- Outer half of a toy robot's right upper arm. It closes the arm and carries two black trims.
- Datum: shoulder axis; x towards the elbow, y up, z outward from the seam with the inner half, mm.
- Elbow axis at x 93.5.
- The inner half shares its outline at the seam: a shoulder cover from x -16 to 46, 28.8 high; a beam 15.2 high, 7.5 deep on the inner side; an elbow drum 27 across. Beyond x 16 and above y 9.5 the cover is set back by 0.7, and on top of the drum a pad from x 87.5 to 94 stands 0.4 proud.
- Three 2.2 x 6.5 screws come from the inner half at (-5.5, 9), (31, 0) and (68, 0), heads at z -2.5.
- Shoulder trim: 36 x 9.6 x 1.2, from x 1 to 37, with 2.4 mm pegs at x 8 and 24. Elbow trim: a 14 mm disc, 1.2 thick, with one peg.
- 18 N in any direction at the fist, 131 mm from the shoulder.
- White, handled by children. 100,000 a year.

The arm must be stiff yet light, which means a closed box, and this is its outer half: an ABS shell with 1.5 mm walls, drawn off in one direction. They thin to 1.2 along the beam's chamfers and to 1.0 behind the trims.

Just past the shoulder cover the 18 N acts with a lever of 85 mm, or 1,530 N mm. With the inner half the beam forms a box of about 15 x 13 mm. With its chamfered edges the section modulus is near 230 mm³, so the stress stays under 7 MPa as long as the halves act as one. Under a sideways push they may not: the seam isn't glued, and beyond the cover only the screw at x 68 and its boss, which sits 1 mm deep in the inner half, keep it from sliding, against about 150 N. If it slid freely, each half would bend on its own, with second moments of 74 and 183 mm⁴, and the inner one's edge, 4.8 mm from its centroid, would bear 1,530 x 4.8 / 257 = 29 MPa. ABS yields near 40 MPa, so the arm still holds, but the beam would then bend over five times as far.

- Three bosses reach 1 mm past the seam and take the screws from the inner side, so the visible face has none.
- Each trim lies in a recess 0.5 deep with 0.15 of play, standing 0.7 proud. Behind it, short bosses let the pegs be melted over from inside before the arm is closed.
- The cover is 10 mm deep with a rounded edge, the drum 8.8 with a chamfer, and the beam 5.5.

CAD program (CadQuery, mm):

```python
"""Right outer arm."""

import math
import cadquery as cq

WALL = 1.5
RELIEF = 0.5  # depth of the trims' recesses
DRAFT = 0.6
FIT = 0.15  # play of a trim's peg in its hole
PEG_D = 2.4
STAKE_D = 4.4
SCREW_D = 2.2
PILOT_D = 1.8
BOSS_D = 4.6
ARM_L = 93.5
COVER = [(0, 14.4, -16, 46, 10, 3.6, 2.7), (4, 14.2, -15.8, 45.5, 10, 3.6, 2.7), (7, 13.2, -14.6, 44.2, 10, 3.5, 2.7),
         (9, 11.2, -11.5, 42.3, 11, 3.3, 2.7), (10, 8.5, -7, 40.3, 12, 3.1, 2.7)]
STEP_X, STEP_Y = 16, 9.5
BEAM_HALF, BEAM_FACE, BEAM_CHAMFER = 7.6, 5.5, 2.2
DRUM_R, DRUM_FACE, DRUM_CHAMFER, DRUM_PAD = 13.5, 8.8, 2.8, (-6, 0.5, 1.5)
ARM_SCREWS, ARM_SEAT = [(-5.5, 9), (31, 0), (68, 0)], -2.5
INSERT = (4.8, 1, 37, 12, 3.5, 2.6)
ELBOW_DISC_D = 14
TRIM_FOOT = -2
INSERT_PEGS = [(8, 0), (24, 0)]


def post(x, y, d, root, tip):
    """A round boss or core pin along z, d across at its tip and wider toward its root."""
    radii = [d / 2 + abs(tip - root) * math.tan(math.radians(DRAFT)), d / 2]
    if tip < root:
        radii.reverse()
    return cq.Solid.makeCone(radii[0], radii[1], abs(tip - root), cq.Vector(x, y, min(root, tip)), cq.Vector(0, 0, 1))


def pilot(x, y, mouth, end):
    """A tapered blind hole along z, in which a tapping screw forms its thread; it has its size one diameter in."""
    return post(x, y, PILOT_D - 2 * (abs(end - mouth) - SCREW_D) * math.tan(math.radians(DRAFT)), mouth, end)


def facets(rows):
    """A faceted solid through rounded rectangles (level, x0, x1, y0, y1, corner)."""
    rings = []
    for z, x0, x1, y0, y1, r in rows:
        centres = [(x1 - r, y0 + r), (x1 - r, y1 - r), (x0 + r, y1 - r), (x0 + r, y0 + r)]
        rings.append([cq.Edge.makeCircle(r, cq.Vector(x, y, z), cq.Vector(0, 0, 1), 90 * k - 90, 90 * k)
                      for k, (x, y) in enumerate(centres)])
    faces = []
    for ring in (rings[0], rings[-1]):
        edges = []
        for k in range(4):
            edges += [ring[k - 1], cq.Edge.makeLine(ring[k - 1].endPoint(), ring[k].startPoint())]
        faces.append(cq.Face.makeFromWires(cq.Wire.assembleEdges(edges)))
    for a, b in zip(rings, rings[1:]):
        for k in range(4):
            corners = [a[k - 1].endPoint(), a[k].startPoint(), b[k].startPoint(), b[k - 1].endPoint()]
            faces.append(cq.Face.makeRuledSurface(a[k], b[k]))
            faces.append(cq.Face.makeFromWires(cq.Wire.makePolygon(corners, close=True)))
    return cq.Solid.makeSolid(cq.Shell.makeShell(faces))


def inset(rows, depth, signs):
    """Rows that lie depth inside these. The first row is the open rim, the last a closed end; signs say which way each size goes in."""
    if not depth:
        return rows
    moved = []
    for k, row in enumerate(rows):
        a, b = rows[max(k - 1, 0)], rows[min(k + 1, len(rows) - 1)]
        slopes = [abs((q - p) / (b[0] - a[0])) for p, q in zip(a[1:len(signs) + 1], b[1:])]
        drop = 0.3 if k == 0 else 1 if k == len(rows) - 1 else math.sin(math.atan(min(slopes)))
        sizes = [size + sign * depth * (math.hypot(1, slope) - drop * slope) for size, sign, slope in zip(row[1:], signs, slopes)]
        moved.append((row[0] - drop * depth, *sizes, *row[len(signs) + 1:]))
    return moved


def faceted(rows, depth=0):
    return facets([(*row[:5], max(row[5] - depth, 0.6)) for row in inset(rows, depth, (1, -1, 1, -1))])


def arch(level, half, mid, end, fullness):
    """Half an outline, from (half, mid) over (0, end) to (-half, mid): an ellipse at fullness 2, nearly square at 6."""
    rise, steps = end - mid, 14
    turns = [(math.cos(k * math.pi / 400), round(math.sin(k * math.pi / 400), 9) ** (2 / fullness)) for k in range(401)]
    fine = [cq.Vector(half * math.copysign(abs(c) ** (2 / fullness), c), mid + rise * s, level) for c, s in turns]
    run = [0]
    for a, b in zip(fine, fine[1:]):
        run.append(run[-1] + (b - a).Length)
    points = [fine[0]]
    for k in range(1, steps):
        s = run[-1] * k / steps
        i = max(j for j in range(400) if run[j] <= s)
        points.append(fine[i] + (fine[i + 1] - fine[i]) * ((s - run[i]) / (run[i + 1] - run[i])))
    points.append(fine[-1])
    way = math.copysign(run[-1] / steps, rise)
    return cq.Edge.makeSpline(points, tangents=[cq.Vector(0, way, 0), cq.Vector(0, -way, 0)],
                              parameters=list(range(steps + 1)), scale=False)


def outline_ring(level, half, low, high, mid, n_low, n_high):
    return cq.Wire.assembleEdges([arch(level, half, mid, high, n_high), arch(level, half, mid, low, n_low)])


def flowing(rows, depth=0):
    """A smooth solid through outlines (level, half width, low, high, widest line, fullness at low and at high)."""
    return cq.Solid.makeLoft([outline_ring(*row) for row in inset(rows, depth, (-1, 1, -1))])


def shoulder_cover(depth=0):
    return cq.Workplane(obj=flowing(COVER, depth)).rotate((0, 0, 0), (0, 0, 1), -90)


def upper_arm(depth=0):
    """The outer half of the right upper arm as one solid: cover, beam and drum."""
    edge = BEAM_HALF - 0.2
    beam = [(0, 30, ARM_L, -BEAM_HALF, BEAM_HALF, 1),
            (BEAM_FACE - BEAM_CHAMFER, 30, ARM_L, -edge, edge, 1),
            (BEAM_FACE, 30, ARM_L, BEAM_CHAMFER - edge, edge - BEAM_CHAMFER, 1)]
    rim = inset([(0, DRUM_R), (DRUM_FACE - DRUM_CHAMFER, DRUM_R - 0.2), (DRUM_FACE, DRUM_R - 0.2 - DRUM_CHAMFER)], depth, (-1,))
    return (
        cq.Workplane("XZ", origin=(ARM_L, 0, 0))
        .polyline([(0, rim[0][0]), *[(r, z) for z, r in rim], (0, rim[-1][0])])
        .close()
        .revolve(360, (0, 0, 0), (0, 1, 0))
        .union(faceted(beam, depth))
        .union(shoulder_cover(depth))
    )


def arm_shell():
    step = cq.Workplane(origin=(STEP_X, STEP_Y, -15)).box(40, 10, 30, centered=False).cut(shoulder_cover(0.7))
    x0, x1, reach = DRUM_PAD
    pad_block = (
        cq.Workplane(origin=(ARM_L + (x0 + x1) / 2, DRUM_R - 1, 0))
        .rect(x1 - x0, 6)
        .extrude(reach, taper=DRAFT)
    )
    pad = cq.Workplane(origin=(ARM_L, 0, 0)).circle(DRUM_R + 0.4).extrude(reach, taper=DRAFT).intersect(pad_block)
    step_wall = (
        cq.Workplane(origin=(STEP_X - WALL, STEP_Y - 1, -15))
        .box(40, 10, 30, centered=False)
        .cut(shoulder_cover(WALL + 0.6))
    )
    return upper_arm().union(pad).cut(step).cut(upper_arm(WALL).cut(step_wall))


def trim_seat(arm, x, y, z):
    """The boss behind a trim's recess, against which its peg is staked."""
    peg_hole = cq.Workplane(origin=(x, y, z + TRIM_FOOT)).circle((PEG_D + FIT) / 2).extrude(RELIEF - TRIM_FOOT)
    return arm.union(post(x, y, STAKE_D + 0.6, z - 0.5, z + TRIM_FOOT)).cut(peg_hole)


def insert_recess(low_level, high_level, play=0):
    half, low, high, mid, n_low, n_high = INSERT
    outline = outline_ring(low_level, half + play, low - play, high + play, mid, n_low, n_high)
    recess = cq.Solid.extrudeLinear(cq.Face.makeFromWires(outline), cq.Vector(0, 0, high_level - low_level))
    return cq.Workplane(obj=recess).rotate((0, 0, 0), (0, 0, 1), -90)


def outer_arm():
    face, drum, boss_end = COVER[-1][0], DRUM_FACE, ARM_SEAT + WALL
    arm = arm_shell()
    room = upper_arm(WALL / 2).union(
        cq.Workplane(origin=(-12, -12, ARM_SEAT)).box(ARM_L + 12, 24, 1 - ARM_SEAT, centered=False)
    )
    for (x, y), top in zip(ARM_SCREWS, (face - 3.5, face - 2.5, BEAM_FACE - 1)):
        boss = cq.Workplane(obj=post(x, y, BOSS_D, face, boss_end)).intersect(room)
        arm = arm.union(boss).cut(pilot(x, y, boss_end, top))
    elbow_recess = cq.Workplane(origin=(ARM_L, 0, drum - RELIEF)).circle((ELBOW_DISC_D + 0.3) / 2).extrude(RELIEF + 1)
    arm = arm.cut(insert_recess(face - RELIEF, face + 1, 0.15)).cut(elbow_recess)
    for x, y, z in [*((x, y, face - RELIEF) for x, y in INSERT_PEGS), (ARM_L, 0, drum - RELIEF)]:
        arm = trim_seat(arm, x, y, z)
    return arm


result = outer_arm()
```
